The sheet clamp on our shear is worked by a short hand lever, thrown over before and after every cut. It screws into the hub of an eccentric.

Take the eccentric's turning axis as datum; it is horizontal, 70 mm above the table. The hub has a 19 mm spot face, 16 mm from the axis, with an M10 thread 17 mm deep in its centre. The lever points straight out from there. It swings over the top, from 10 degrees above horizontal on one side to 26 degrees below on the other, where the clamp is shut. Fingers must still fit between lever and table.

Behind the lever, 20 mm from its centreline, is the face of a cast beam. Allow for 100 N from the hand at the lever's end. The shop is dusty and unheated, and users may wear gloves. We will order 300 a year.

The shut position limits the length, because the lever then points 26 degrees below horizontal. With the ball's centre 89 mm from the axis, its underside stays 70 - 89 x sin 26° - 9 = 22 mm above the table, which leaves room for fingertips.

The ball is 18 mm across, so it clears the beam behind by 11 mm and gives a gloved hand something round to push from any side of the swing. The shank starts at 18 mm, inside the 19 mm spot face, and tapers to 12 mm below the ball.

The M10 stud is 14 mm long, short of the 17 mm thread, so the shoulder seats before the stud touches bottom. The weakest place is the 7.8 mm relief behind the thread: 100 N x 76 mm / 46.6 mm³ = 163 MPa if the shoulder gave no help. C45 carries that.

Everything is round about one axis, so lever, ball and stud are turned from one bar. Zinc plating keeps off rust.

CAD program (build123d, mm):

```python
"""Clamp lever. Along x, with an M10 stud; x = 0 is the shoulder, 16 mm from the eccentric's axis."""

import math
from build123d import *

LEVER_SEAT = 16
LEVER_R = 89
BALL_D = 18


def polar(centre, radius, angle):
    return centre[0] + radius * math.cos(math.radians(angle)), centre[1] + radius * math.sin(math.radians(angle))


BALL_Z, LEVER_STUD = LEVER_R - LEVER_SEAT, 14
LEVER_STUD_PROFILE = [(3.8, -LEVER_STUD), (5, 1.2 - LEVER_STUD), (5, -3), (3.9, -3), (3.9, 0)]


def lever_outline():
    """From the shoulder to the top of the ball, as (x, radius)."""
    r, ball = BALL_D / 2, polar((BALL_Z, 0), BALL_D / 2, 125)
    with BuildLine() as line:
        Polyline((0, r), (14, r), (BALL_Z - 13, 6))
        RadiusArc((BALL_Z - 13, 6), ball, -14)
        ThreePointArc(ball, (BALL_Z, r), (BALL_Z + r, 0))
    return line.line


outline = lever_outline()
stud = LEVER_STUD_PROFILE

with BuildPart() as part:
    with BuildSketch():
        with BuildLine():
            add(outline)
            ends = outline.vertices().sort_by(Axis.X)
            Polyline(tuple(ends[-1]), (stud[0][1], 0), *[(x, r) for r, x in stud], tuple(ends[0]))
        make_face()
    revolve(axis=Axis.X)

result = part.part
```
